We need the floor of a hospital cart that carries a robot arm; 10 a year. Datum: the column's axis, x across, y along, with the cart's handles toward -y.

The underside is 160 mm above the floor. Two swivel castors with M12 stems stand at (±247, -440). Two rigid ones, with 60 x 60 hole patterns for M8, are centred at (±228, 170). Two floor locks take M8 screws at y -522, x ±20 and ±112. Four posts of 40 mm square steel tube stand on top at (±185, ±110) and carry the column. Ballast of 52 kg is held by M8 screws at x -88 and 112, y -310 and 50. Side covers take M5 screws from below at (±185, -252) and (±185, 68). On top, two circuit boards for the arm's wiring take M3 screws at x -141, -59, -41 and 41, y 158 and 216, and earth wires take M4 screws at (187, -390) and (-173, 150).

The whole cart weighs 177 kg. Arm and push together bring up to 400 N m down the posts. Floors are mopped with disinfectant.

Everything heavy on the cart meets in this plate, so it has to be flat, weldable and thick enough to hold threads. I take 8 mm S235, laser-cut, then drilled and tapped. An M8 thread then has 8 mm of engagement, and rigid castors, locks and ballast need no nuts. Only the swivel castors' M12 stems pass through, in 13 mm holes.

The moment is worst across the posts' short spacing: 400 / 0.22 = 1.8 kN, shared by two posts, so 0.9 kN each. Fillet welds round the tubes carry that easily.

The outline is 786 mm long. It spreads to about 540 mm at both pairs of castors and draws in to 430 mm between them, where no castor needs support. The two posts at y -110 set this waist: they reach x ±205, so on a plate 400 mm wide their 5 mm outer walls would stand just off the edge and couldn't be fillet-welded there. 430 mm leaves 10 mm beside the tubes for the weld. The corners are rounded by 10 to 15 mm. The plate is powder-coated after welding, against the disinfectant, with the threads and the seats of the earth tags masked.

CAD program (build123d, mm):

```python
"""Base plate."""

from math import acos, sin, tan
from build123d import *

def grid(us, vs):
    return [(u, v) for u in us for v in vs]


def both(size):
    return (-size, size)


def level(points, z):
    return [(x, y, z) for x, y in points]


def moved(points, u, v):
    return [(p[0] + u, p[1] + v, *p[2:]) for p in points]


Z = Vector(0, 0, 1)
ADD = Mode.ADD
CUT = Mode.SUBTRACT
XY = Plane.XY
CLEAR = {2: 2.4, 3: 3.4, 4: 4.5, 5: 5.5, 6: 6.6, 8: 9, 12: 13}
FRAME_EARTH = (175, -260)
HEAD_EARTH_END, BASE_BOARDS = (-185, 280), grid((-100, 0), [187])  # where the arm's harness ends in the patient cart
RECEIVER_SCREWS = grid(both(41), both(29))
RIGID_SCREWS = grid(both(30), both(30))
FRAME_T = 8
BALLAST_AT = (12, -130)
BALLAST_SCREWS = grid(both(100), both(180))
SWIVEL_CASTORS = grid(both(247), [-440])
FIXED_CASTORS = grid(both(228), [170])
FLOOR_LOCKS = grid(both(66), [-522])
LOCK_SCREWS = grid(both(46), [0])
COVER_APEX = -92
COVER_LUG_X = 185
COVER_LUG_Y = 160
COVER_SCREWS = grid(both(COVER_LUG_X), [COVER_APEX + u for u in both(COVER_LUG_Y)])


def aim(point, way=Z, across=None):
    """The place that puts a piece's origin at point and its z along way."""
    return Plane(origin=point, z_dir=way, x_dir=across).location


def corner(before, at, after):
    """Start, middle and end of the arc that rounds the corner at (u, v, radius)."""
    p = Vector(at[:2])
    if len(at) < 3 or not at[2]:
        return [p]
    a, b = (Vector(before[:2]) - p).normalized(), (Vector(after[:2]) - p).normalized()
    half = acos(a.dot(b)) / 2
    return [p + a * (at[2] / tan(half)), p + (a + b).normalized() * (at[2] / sin(half) - at[2]), p + b * (at[2] / tan(half))]


def outline(points):
    """A face through corners (u, v) or (u, v, radius)."""
    turns = [corner(points[k - 1], p, points[(k + 1) % len(points)]) for k, p in enumerate(points)]
    edges = []
    for last, turn in zip(turns[-1:] + turns, turns):
        if (turn[0] - last[-1]).length > 1e-6:
            edges.append(Edge.make_line(last[-1], turn[0]))
        if len(turn) == 3:
            edges.append(Edge.make_three_point_arc(*turn))
    face = Face(Wire(edges))
    return face if face.normal_at().Z > 0 else -face


def prism(points, start, end, plane=XY, mode=ADD):
    """An outline on a plane, extruded from start to end along the plane's normal."""
    face = outline(points) if isinstance(points, list) else points
    extrude(plane.offset(start) * face, amount=end - start, dir=plane.z_dir, mode=mode)


def rods(d, starts, way, length, mode=ADD):
    with Locations(*[aim(p, way) for p in starts]):
        Cylinder(d / 2, length, align=(Align.CENTER, Align.CENTER, Align.MIN), mode=mode)


def holes(d, mouths, way, depth):
    rods(d, mouths, way, depth, CUT)


(near_x, near_y), (far_x, far_y) = SWIVEL_CASTORS[1], FIXED_CASTORS[1]
side = [(200, -564, 10), (200, near_y - 80, 15), (near_x + 22, near_y - 25, 15), (near_x + 22, near_y + 25, 15), (215, near_y + 100, 15),  # the waist leaves 10 mm beside the posts for their welds
        (215, far_y - 100, 15), (far_x + 42, far_y - 52, 10), (far_x + 42, far_y + 52, 10)]
with BuildPart() as p:
    prism(side + [(-x, y, r) for x, y, r in side[::-1]], 0, FRAME_T)
    holes(CLEAR[12], level(SWIVEL_CASTORS, 0), Z, FRAME_T)
    holes(8, level([(x + v, y + u) for x, y in FIXED_CASTORS for u, v in RIGID_SCREWS], 0), Z, FRAME_T)
    holes(8, level(moved(BALLAST_SCREWS, *BALLAST_AT) + [s for spot in FLOOR_LOCKS for s in moved(LOCK_SCREWS, *spot)], 0), Z, FRAME_T)
    holes(5, level(COVER_SCREWS, 0), Z, FRAME_T)
    holes(4, level(moved([FRAME_EARTH, HEAD_EARTH_END], *BALLAST_AT), 0), Z, FRAME_T)
    holes(3, level([s for spot in BASE_BOARDS for s in moved(RECEIVER_SCREWS, *spot)], 0), Z, FRAME_T)

result = p.part
```
